Two tilting units on a rover, a camera bar and a head, need the same U-shaped carrier, so eight a year.

All positions are from the tilt axis. On the left, the servo's output face lies at 48 mm, with four M4 threads on a 22 mm circle. On the right, an 8 mm pin on the axis runs in a plain bush with a 10 mm outside, at the same distance. Between them stands a fixed housing, 95 mm wide; its highest corner lies 53 mm from the axis and must clear.

The load sits on top at 61 mm. The camera bar takes four M4 screws at ±14 mm fore and aft and ±26 mm across. The head takes four M3 threads at -24 and +38 mm, ±24 mm across. A cover on each side takes two M3 threads, ±34 mm fore and aft, 24 mm above the axis.

Worst load: 5 kg centred 113 mm above the axis, ±45 degrees of tilt, and 20 N m from the servo.

Two ears and a roof make a U, the natural shape for one strip of sheet with two bends. I cut it from 3 mm 5052-H32, which bends without cracking and still holds M3 threads.

The ears' inner faces are 96 mm apart, to meet servo and bush, and clear the fixed housing by 0.5 mm a side. The roof's underside runs at 58 mm, 5 mm beyond the housing's highest corner. The strip is 104 mm wide, so that the outer screws keep metal round them. The ears end 18 mm below the axis, with 30 mm corner radii. Longer ones would foul the punch at the second bend.

The servo's 20 N m goes through four screws at 11 mm radius: 455 N each, or 38 MPa of bearing pressure in 3 mm sheet. The bush's hole is reamed to 10 mm. Both hole patterns for the top are in every piece, so one part serves both units.

CAD program (OpenSCAD, mm):

```openscad
// Fork.

$fn = 96;

CLEAR_4 = 4.5;
SERVO_L = 80;
HORN_L = 8;
HORN_PCD = 22;
BRACKET_T = 3;
FORK_TOP = 61;
FORK_DROP = 18;
FORK_L = 104;
FORK_Y = SERVO_L / 2 + HORN_L;
FORK_R = 30;
IDLER_D = 8;
SCREW_D = 3;
EPS = 0.1;

ear = FORK_Y + BRACKET_T;

// Area under the bent sheet, at a depth below its outer face.
module under_sheet(depth, bottom) {
    bend = 2.5 * BRACKET_T;
    r = bend - depth;
    half = ear - depth;
    hull() {
        for (y = [-1, 1] * (ear - bend))
            translate([y, FORK_TOP - bend]) circle(r);
        translate([-half, bottom]) square([2 * half, FORK_TOP - bend - bottom]);
    }
}

// Section of a bent sheet; the inside radius is 1.5 t.
module folded() {
    difference() {
        under_sheet(0, -FORK_DROP - 1);
        under_sheet(BRACKET_T, -FORK_DROP - 2);
    }
}

// Outline of the ears, seen along y.
module ear_outline() {
    hull() {
        for (x = [-1, 1] * (FORK_L / 2 - FORK_R))
            translate([x, FORK_R - FORK_DROP]) circle(FORK_R, $fn = 180);
        translate([-FORK_L / 2, FORK_TOP]) square([FORK_L, 1]);
    }
}

// A hole down from a face; z points out of the material.
module drill(d) {
    translate([0, 0, -BRACKET_T - EPS])
        cylinder(d = d, h = BRACKET_T + 2 * EPS);
}

module horn_screws(z) {
    for (a = [45 : 90 : 315])
        rotate([0, 0, a]) translate([HORN_PCD / 2, 0, z]) drill(CLEAR_4);
}

module bar_screws(z) {
    for (x = [-14, 14], y = [-26, 26])
        translate([x, y, z]) rotate([180, 0, 0]) drill(CLEAR_4);
}

module head_screws(z) {
    for (x = [-24, 38], y = [-24, 24])
        translate([x, y, z]) drill(SCREW_D);
}

module ear_screws(y) {
    for (x = [-34, 34])
        translate([x, y, 24]) rotate([-90, 0, 0]) drill(SCREW_D);
}

module fork() {
    difference() {
        intersection() {
            rotate([90, 0, 90])
                linear_extrude(FORK_L + 2, center = true) folded();
            rotate([90, 0, 0])
                linear_extrude(2 * ear + 2, center = true) ear_outline();
        }
        translate([0, SERVO_L / 2, 0]) rotate([-90, 0, 0])
            horn_screws(HORN_L + BRACKET_T);
        bar_screws(FORK_TOP - BRACKET_T);
        translate([0, -ear, 0]) rotate([90, 0, 0]) drill(IDLER_D + 2);
        head_screws(FORK_TOP);
        for (a = [0, 180])
            rotate([0, 0, a]) ear_screws(ear);
    }
}

fork();
```
